Design the cover that keeps mud and stones off the bolt at the centre of a robot's track sprocket. It sits on the hub's flat outer face, which is 84 mm across with a 54 mm recess in the middle and four M4 threads on a 69 mm circle; the bolt head ends 1.5 mm below that face. The track's outer edge runs 14 mm beyond the face, and nothing may stick out past it. The cover scrapes along kerbs' debris, stands in dirty water and comes off for service; the robot has one on each side, so 80 are needed a year.

Since the bolt head stays below the hub's face, the cover can be a plain flat disc with no dome to press. I cut it by laser from 4 mm stainless 304. Paint would soon be scraped off here, while bare stainless has nothing to lose.

Its 84 mm diameter matches the hub's face, so there is no ledge for stones to catch. A 1 mm chamfer, cut on the lathe, takes off the sharp outer edge.

Four 4.5 mm holes on the 69 mm circle take M4 button-head screws. The cover's 4 mm and the heads' 2.2 mm add up to 6.2 mm, which leaves almost 8 mm to the track's edge. The disc spans only 54 mm unsupported, so 4 mm stands up to thrown stones without ribs.

CAD program (OpenSCAD, mm):

```openscad
// Sprocket cap.

$fn = 96;

CLEAR_4 = 4.5;
CONE_CAP = 84;
CONE_CAP_T = 4;
CONE_CAP_PCD = 69;
CHAMFER = 1;
eps = 0.01;

module ring(pcd, count, start = 0) {
    for (k = [0 : count - 1])
        rotate([0, 0, start + k * 360 / count])
            translate([pcd / 2, 0, 0])
                children();
}

module sprocket_cap() {
    difference() {
        rotate_extrude($fn = 180)
            polygon([
                [0, 0],
                [CONE_CAP / 2, 0],
                [CONE_CAP / 2, CONE_CAP_T - CHAMFER],
                [CONE_CAP / 2 - CHAMFER, CONE_CAP_T],
                [0, CONE_CAP_T]
            ]);
        ring(CONE_CAP_PCD, 4)
            translate([0, 0, -eps])
                cylinder(d = CLEAR_4, h = CONE_CAP_T + 2 * eps);
    }
}

sprocket_cap();
```
